The bezel holds the front window of an underwater lamp on its case and squeezes the seal beneath it. Positions are from the window's inner face.

Requirements:
- Window: acrylic, 28.6 mm across, 7 mm thick, with 0.3 mm bevels.
- Case: 30 mm outside, with an M30 x 1 male thread from 1.6 to 10 mm behind the datum.
- The light leaves through a 20 mm circle at the datum and spreads from there; clip as little of it as possible.
- A mounting plate stands 20 mm from the lamp's axis, and the lamp's clamp starts 31 mm behind the datum.
- Sea pressure pushes the window onto the case. The bezel itself carries only the seal's squeeze, up to 200 N.
- Comes off now and then to change a window; sea water.
- Yearly need: 80.

With the sea holding the window shut, this is a light clamping ring. I turn it from 6061 bar and hard anodise it against sea water and thread wear.

A 28.9 mm bore guides the window with 0.3 mm of play. That is also the core size of an M30 x 1 thread, so one boring cut serves both. The thread runs from 1.6 to 9 mm behind the datum, seven turns.

A lip 2 mm thick reaches in to a 26 mm opening. It overlaps the window by 1.3 mm all round, and leaves 3 mm outside the 20 mm light circle. The opening's edge reaches 8.2 mm ahead of the circle, so rays from the circle's rim are cut once they lean out by more than about atan(3 / 8.2) = 20°. A 24 mm opening would cut them from about atan(2 / 8.2) = 14°. The wider one still holds 1 mm of the window's flat face, at 200 / (π x 27 x 1) = 2.4 MPa. Under 200 N the lip's root sees 200 / (π x 28.9 x 2) = 1.1 MPa in shear.

The outside is 36 mm, which clears the mounting plate by 2 mm. A 1.2 mm bevel blunts the front edge. A smooth outside would give wet fingers little hold against the 1.2 N m or so that 200 N puts on the thread and lip at a friction of 0.2, so it has a straight knurl of 1 mm pitch, 15 mm long. The grooves are 0.4 mm deep and leave 2.6 mm over the thread. I roll the knurl before the bore is cut, on bar turned a little under size, so that it measures no more than 36 mm over the crests.

The part in CadQuery (millimetres):

```python
"""Lamp bezel. z points forward from its front face; the window's inner face, from which the brief measures, is at z = -9."""

import cadquery as cq

LAMP_D = 30
BEZEL_D = 36
BEZEL_L = 18
KNURL_GROOVES = 113  # straight, at 1 mm pitch
KNURL_DEPTH = 0.4
KNURL_L = 15
PANE_T = 7
PANE_Z = -9

LAMP_THREAD_Z = PANE_Z - 1.6
BEZEL_BORE = 28.9
# The half section as (radius, z), with its chamfers
BEZEL_SECTION = [
    (13, -0.8),
    (13 + 0.8, 0),
    (BEZEL_D / 2 - 1.2, 0),
    (BEZEL_D / 2, -1.2),
    (BEZEL_D / 2, -BEZEL_L + 0.8),
    (BEZEL_D / 2 - 0.8, -BEZEL_L),
    (LAMP_D / 2, -BEZEL_L),
    (LAMP_D / 2, LAMP_THREAD_Z),
    (BEZEL_BORE / 2, LAMP_THREAD_Z),
    (BEZEL_BORE / 2, PANE_Z + PANE_T),
    (13, PANE_Z + PANE_T),
]

piece = cq.Workplane("XZ").polyline(BEZEL_SECTION).close().revolve(360, (0, 0), (0, 1))

knurl = (
    cq.Workplane("XY", origin=(0, 0, -(BEZEL_L + KNURL_L) / 2))
    .polarArray(BEZEL_D / 2, 0, 360, KNURL_GROOVES)
    .polygon(4, 2 * KNURL_DEPTH)  # stands on its edge, and so cuts a V
    .extrude(KNURL_L)
)

result = piece.cut(knurl)
```
